- Job: catch outside air on the left flank of a small aircraft's fuselage and turn it through a hole, to cool the tail and its motor.
- Datum: the skin at the part's axis, 36.6 mm left of the fuselage's centreline.
- The hole is 18 mm long and 7 high, centred 3.5 below the datum. It should stay the narrowest place in the air's way.
- The skin is foam. Its section there is a rounded oval, 82 wide and 61 high (exponent 2.75), centred 18.6 below the datum. For each mm forward its half width grows by about 0.06 and its centre sinks by about 0.2.
- A removable cover begins 16 ahead of the datum. The tail fairing's rounded nose lies about 12 behind and 10.5 below it.
- Air comes from ahead at 16 m/s, so its load is far below 1 N; knocks in handling are worse.
- Outdoors, dry and dusty, 0 to 40 °C.
- 200 a year.

The air load is nothing, so the shape follows the flow and the curved skin. A foot that fits a double-curved flank, under a thin hood, suits printed PA12: it needs no tool, and the skin's shape is simply cut out of the part.

The hood is 31 mm long. It rises from 4 mm at its closed rear end to 13 at the mouth, which ends 14 ahead of the datum and so leaves the cover free. With a 1.4 wall the mouth is open to 11.6 outside the datum and 15.2 high, more than 165 mm². The hole has about 118, so it stays the narrowest place.

The closed end slopes inward and turns the air into the hole. The rear lower corner is trimmed to the tail fairing. Nothing reaches into the hole; the rim is glued to the skin. The upper wall runs on to 20 inward of the datum, and so meets the skin all along; if it ended at 14, its front 7 mm would stand up to 1.2 off the skin. Loose powder comes out through the mouth and the open foot, whichever way up the part is printed.

The model, in FreeCAD:

```python
"""Air scoop. Leads air down the tail, to cool it and its motor.

x runs forward, y left from the fuselage's centreline, and z up; the brief's datum lies at (-427, 36.6, 176).
"""

import math

import FreeCAD as App
import Part
from FreeCAD import Vector

SEAM_DRAFT = 1.5  # of the fuselage's top and bottom, beside its seam
EDGE = 3.4  # trailing edges are as thin as the foam fills
HULL_ROWS = [
    (-712, 151, 197, 23, 2, 3.6), (-690, 149.5, 198.5, 24.5, 2, 5), (-650, 148.5, 199.5, 26.5, 2.1, 6),
    (-560, 145, 200, 32.5, 2.4, 6), (-470, 136, 196, 38.5, 2.6, 6), (-412, 123, 185, 42, 2.8, 6), (-358, 110, 176, 46, 3, 6),
    (-295, 93, 178, 51, 3, 6), (-235, 85, 180, 53, 3, 6), (20, 85, 180, 53, 3, 6), (110, 84, 178, 52, 3, 6),
    (200, 84, 176, 50, 3.2, 6), (257, 86, 171, 45, 3.3, 6), (300, 91, 163, 38, 2.7, 6), (337, 96, 157, 31, 2.3, 6), (364, 99.5, 153.5, 27, 2, 6)]
SCOOP = (-427, 176)
TAIL_ROWS = [
    (-16, -440, -646, 20, 9.2), (4, -448, -657, 20, 9.2), (26, -469, -670, 20, 9.3), (52, -492, -686, 19.5, 9.4),
    (80, -519, -702, 18.5, 9.4), (108, -546, -719, 17, 9.2), (135, -574, -735, 14.5, 8.9), (158, -599, -748, 12.4, 8.4),
    (178, -624, -759, 10.8, 7.8), (192, -647, -763, 9.2, 6.8), (201, -674, -761, 7.4, 5.6), (205, -699, -754, 6, 4.8), (206.5, -720, -745, 5, 4.3)]
DIHEDRAL, TAIL_Y, TAIL_Z = 20, 32, 174
TAIL_SETTING, TAIL_SETTING_X = 6, -550  # the tail is set nose down about this station, so that it trims the wing and leaves the ruddervators their travel
ROOT_X, ROOT_TAPER = -580, 0.062  # the root face crosses TAIL_Y here, and follows the fuselage's taper


def sin(degrees):
    return math.sin(math.radians(degrees))


def cos(degrees):
    return math.cos(math.radians(degrees))


def tan(degrees):
    return math.tan(math.radians(degrees))


def faired(rows, x):
    """The row at x, on curves through the rows that never overshoot them."""
    rates = [[(v - u) / (b[0] - a[0]) for u, v in zip(a, b)] for a, b in zip(rows, rows[1:])]
    slopes = [rates[0], *([2 * p * q / (p + q) if p * q > 0 else 0 for p, q in zip(a, b)] for a, b in zip(rates, rates[1:])), rates[-1]]
    k = min(max(sum(row[0] <= x for row in rows) - 1, 0), len(rows) - 2)
    h = rows[k + 1][0] - rows[k][0]
    t = (x - rows[k][0]) / h
    return [(1 + 2 * t) * (1 - t) ** 2 * a + t * (1 - t) ** 2 * h * p + t * t * (3 - 2 * t) * b + t * t * (t - 1) * h * q
            for a, b, p, q in zip(rows[k], rows[k + 1], slopes[k], slopes[k + 1])]


def clamped_spline(points, start, end):
    """A cubic spline through points, at parameters 0, 1, 2..., with these derivatives at its ends."""
    last = len(points) - 1
    slopes = [start, *((b - a) / 2 for a, b in zip(points, points[2:])), end]
    for _ in range(40):  # settles the slopes at which the curvature is continuous
        for i in range(1, last):
            slopes[i] = ((points[i + 1] - points[i - 1]) * 3 - slopes[i - 1] - slopes[i + 1]) / 4
    poles = [points[0], points[0] + start / 3]
    for i in range(1, last):
        bend = (points[i + 1] - points[i]) * 6 - slopes[i] * 4 - slopes[i + 1] * 2
        poles.append(points[i] - bend / 6)
    poles += [points[-1] - end / 3, points[-1]]
    curve = Part.BSplineCurve()
    curve.buildFromPolesMultsKnots(poles, [4] + [1] * (last - 1) + [4], [float(i) for i in range(last + 1)], False, 3)
    return curve


def closed(curve, points):
    """A wire of a curve through points, and a straight line back."""
    return Part.Wire([curve.toShape(), Part.LineSegment(points[-1], points[0]).toShape()])


def tail_points(lead, trail, thick, rear):
    """A symmetric section as (x, height), from the trailing edge over the nose and back."""
    half = [EDGE, rear, 0.55 * (thick + rear), 0.98 * thick, thick, 0.9 * thick, 0.68 * thick, 0.37 * thick]
    return [(lead - (lead - trail) * (1 - k / 8) ** 2, t / 2) for k, t in enumerate([*half, 0, *(-t for t in half[::-1])])]


def hull_points(x, start=0):
    """The left half of the section at x as (y, z), from top to bottom. Top and bottom lean away from the seam, for draft."""
    _, low, high, wide, n, _ = faired(HULL_ROWS, x)
    mid, half = (low + high) / 2, (high - low) / 2
    points = []
    for angle in range(0, 181, 15):
        r = (abs(cos(angle)) ** n + abs(sin(angle)) ** n) ** (-1 / n)
        y = start + (wide - start) * r * sin(angle)
        points.append((y, mid + (half - y * tan(SEAM_DRAFT)) * r * cos(angle)))
    return points


def half_width(x, z):
    _, low, high, wide, n, _ = faired(HULL_ROWS, x)
    return wide * (1 - (abs(z - (low + high) / 2) / ((high - low) / 2 - 0.7 * wide * tan(SEAM_DRAFT))) ** n) ** (1 / n)


def hull_section(x, start):
    points = [Vector(x, y, z) for y, z in hull_points(x, start)]
    step = points[1].y - points[0].y
    fall = -step * tan(SEAM_DRAFT)
    return closed(clamped_spline(points, Vector(0, step, fall), Vector(0, -step, fall)), points)


HULL_STATIONS = [HULL_ROWS[0][0] + k * (HULL_ROWS[-1][0] - HULL_ROWS[0][0]) / 44 for k in (0, 0.5, *range(1, 44), 43.5, 44)]  # half steps keep the ends fair


def hull():
    """The left half of the whole outside, and a little past the seam."""
    return Part.makeLoft([hull_section(x, -1) for x in HULL_STATIONS], True, False, False, 8)


def root_y(x):
    return TAIL_Y + ROOT_TAPER * (x - ROOT_X)


def tail_root_pad():
    """The fairing on which a tail panel is glued, at the tail's setting."""
    _, lead, trail, thick, rear = faired(TAIL_ROWS, 0)
    sections = []
    for inward, more in ((22, 6), (0, 1.2)):
        outline = tail_points(lead + 6 + more, trail + 30 - more, thick + 2 * more + 1.5, rear + 2 * more + 3.5)
        outline[0], outline[-1] = (outline[0][0], 3 + more), (outline[-1][0], -3 - more)
        points = [Vector(x, root_y(x) - inward, TAIL_Z + (root_y(x) - TAIL_Y) * tan(DIHEDRAL) + z) for x, z in outline]
        curve = Part.BSplineCurve()
        curve.interpolate(Points=points, Parameters=[float(i) for i in range(len(points))])
        sections.append(closed(curve, points))
    pad = Part.makeLoft(sections, True, False, False, 8)
    return pad.rotated(Vector(TAIL_SETTING_X, 0, TAIL_Z), Vector(0, 1, 0), TAIL_SETTING)


def rounded_rectangle(x, y, z, width, height, radius):
    """A wire across x, centred on (y, z), with its width along y."""
    a, b = width / 2 - radius, height / 2 - radius
    arcs = []
    for cy, cz, angle in ((y + a, z + b, 0), (y - a, z + b, 90), (y - a, z - b, 180), (y + a, z - b, 270)):
        arcs.append([Vector(x, cy + radius * cos(angle + turn), cz + radius * sin(angle + turn)) for turn in (0, 45, 90)])
    edges = []
    for arc, following in zip(arcs, arcs[1:] + arcs[:1]):
        edges.append(Part.Arc(*arc).toShape())
        edges.append(Part.LineSegment(arc[-1], following[0]).toShape())
    return Part.Wire(edges)


x, z = SCOOP
y = half_width(x, z)


def hood(wall, past):
    sections = []
    for dx, high, wide in ((-17 + wall, 4, 8), (-4, 10, 9), (14 + past, 13, 9)):
        sections.append(rounded_rectangle(x + dx, y - 6, z, 2 * (high + 6 - wall), 2 * (wide - wall), 6 - wall))
    return Part.makeLoft(sections, True, False, False, 8)


scoop = hood(0, 0).cut(hood(1.4, 1))
scoop = scoop.cut(Part.makeBox(60, y - 20, 60, Vector(x - 30, 0, z - 30)))  # the upper wall runs in far enough to meet the skin at the mouth
scoop = scoop.cut(hull())
scoop = scoop.cut(tail_root_pad())

result = scoop
Part.show(result)
```
